We need the part that joins a combat robot's nose to the tub behind it. Both are welded boxes of 1.5 mm steel sheet. Datum: the middle of the tub's lower front edge.

- Tub, behind: 270 mm wide, from 0 to 108 mm high.
- Nose, in front: 340 mm wide, top at 140 mm. Its floor meets you at 2.5 mm, but only within 62 mm of the middle and beyond 146 mm.
- Two caster pads meet you at 27 to 30 mm high, from 64 to 168.5 mm out.
- A drum of 181 mm radius passes over, with its axis at 270 mm. It must not touch.
- A cable grommet needs a 25 mm hole on the centreline, 22 mm up.

Loads: 160 N rearward, 15 mm below datum; 135 N down, 207 mm ahead; 310 N up at the casters, 35 mm ahead. Dry hall. One a year.

Every push on the nose goes through this plate, and both neighbours are thin steel boxes, so I weld it between them and cut it from S235. At the tub's mid-height the loads leave 135 x 0.207 - 310 x 0.035 + 160 x 0.069 = 28 N m. Over its 108 mm that is a couple of about 260 N, which is little. I still take 2 mm, a step above the 1.5 mm sheets, because blows arrive here too.

The outline follows the nose at 340 mm wide and steps in to the tub's 270 mm at the bottom, so both boxes have an edge to weld to. The drum is cleared by an arc of 184 mm radius, a gap of 3 mm. That leaves 86 mm of height in the middle and ears 40 mm wide at the top, which tie in the nose's upper corners. The grommet hole sits well below the arc. It is one flat laser-cut blank with no bends, oiled after welding.

CAD program (FreeCAD, mm):

```python
"""Bulkhead, drawn lying flat.

The origin is the brief's datum; y runs up, and z forward to the nose. The constants that end in _Z are heights over the ground.
"""

import FreeCAD as App
import Part
from FreeCAD import Vector
from math import cos, radians, sin, tan

GROMMET_HOLE = 25
SHEET = 1.5
NOSE_WIDTH, NOSE_HEIGHT, NOSE_DEPTH, NOSE_Z = 340, 111, 125, 93
NOSE_LEAN, NOSE_SLOPE = 8, 12
WINDOW_X = (62, 146)
TUB_WIDTH = 270
TUB_Z = 64
BULKHEAD_THICK = 2  # every push and blow on the nose passes through it
LOOM_Z = 86  # the grommet in the bulkhead
BARREL_R = 181
BARREL_Z = 334
BARREL_GAP = 3  # between the drum and the bulkhead, which must not touch


def polar(r, degrees):
    return r * cos(radians(degrees)), r * sin(radians(degrees))


def both_sides(half):
    """The closed outline of which the points are the +x half."""
    return [*half, *[(-x, y) for x, y in reversed(half)], half[0]]


NOSE_FLOOR = (NOSE_DEPTH - SHEET * sin(radians(NOSE_SLOPE))) / cos(radians(NOSE_SLOPE))
NOSE_PATH = [(NOSE_DEPTH, NOSE_HEIGHT), (NOSE_HEIGHT * tan(radians(NOSE_LEAN)), NOSE_HEIGHT), (0, 0), polar(NOSE_FLOOR, -NOSE_SLOPE)]

heel, top = NOSE_Z + NOSE_PATH[-1][1] - TUB_Z, NOSE_Z + NOSE_HEIGHT - TUB_Z
outline = both_sides([(TUB_WIDTH / 2, 0), (WINDOW_X[1], heel), (NOSE_WIDTH / 2, heel), (NOSE_WIDTH / 2, top)])
plate = Part.Face(Part.makePolygon([Vector(x, y, 0) for x, y in outline])).extrude(Vector(0, 0, BULKHEAD_THICK))
barrel = Part.makeCylinder(BARREL_R + BARREL_GAP, BULKHEAD_THICK, Vector(0, BARREL_Z - TUB_Z, 0))
grommet = Part.makeCylinder(GROMMET_HOLE / 2, BULKHEAD_THICK, Vector(0, LOOM_Z - TUB_Z, 0))
bulkhead = plate.cut(barrel).cut(grommet)

result = bulkhead
Part.show(result)
```
